- One sheet of a U-shaped magnet core. Current in a coil on one leg shifts a small magnet from one pole toward the other.
- 96 a year: eight cores, each 3 mm thick, in each of two mechanisms.
- Datum, mm: the pole faces, at the middle of the core's width.
- Coil: slips on from the poles. Its opening is 3.8 by 3.3, it lies from 2 to 13 above the poles, and its winding reaches 2.7 from the leg's flank.
- Window that places the core: 10.1 by 3.3. The core must sit within 0.05 of centre across its width.
- Magnets: 6 to 7 long across the poles; they move up to 1 each way.
- A shield closes the space 18 above the poles.
- Works at 4 K. The field changes a few times a second.

The core needs soft magnetic sheet, in a shape that takes a ready-wound coil. Electrical steel M400-50A comes 0.5 mm thick, so six sheets make the 3 mm core. Laser cutting suits 96 a year, which would not pay for a stamping die.

The U is 10 mm wide and 17 mm long. Its legs are 3.5 mm wide, which leaves 0.15 mm a side in the coil's opening. The slot between them is 3 mm wide for the 2.7 mm of winding. The yoke is 4 mm, wider than a leg, so it doesn't throttle the flux, and it begins where the coil ends, 13 mm above the poles.

A laser's edge is too coarse to place the core within 0.05 mm. The outer edges are therefore ground in stacks to 10 mm, for a window of 10.1 mm. Small chamfers at the pole corners help the core into that window.

CAD program (build123d, mm):

```python
"""Core lamination. Core sheet."""

from build123d import *

LEAD_IN = 0.3
CORE_W = 10
CORE_LEG = 3.5
CORE_L = 17
CORE_YOKE = 4
SHEET_T = 0.5


def span(a, b, r=0.0, mode=Mode.ADD):
    """A rectangle over the ranges a and b, with corners of radius r."""
    with Locations((sum(a) / 2, sum(b) / 2)):
        size = abs(a[1] - a[0]), abs(b[1] - b[0])
        return RectangleRounded(*size, r, mode=mode) if r else Rectangle(*size, mode=mode)


with BuildPart() as sheet:
    with BuildSketch() as outline:
        span((-CORE_W / 2, CORE_W / 2), (0, CORE_L))
        chamfer(outline.vertices().group_by(Axis.Y)[0], LEAD_IN)
        span((CORE_LEG - CORE_W / 2, CORE_W / 2 - CORE_LEG), (0, CORE_L - CORE_YOKE), mode=Mode.SUBTRACT)
    extrude(amount=SHEET_T)

result = sheet.part
```
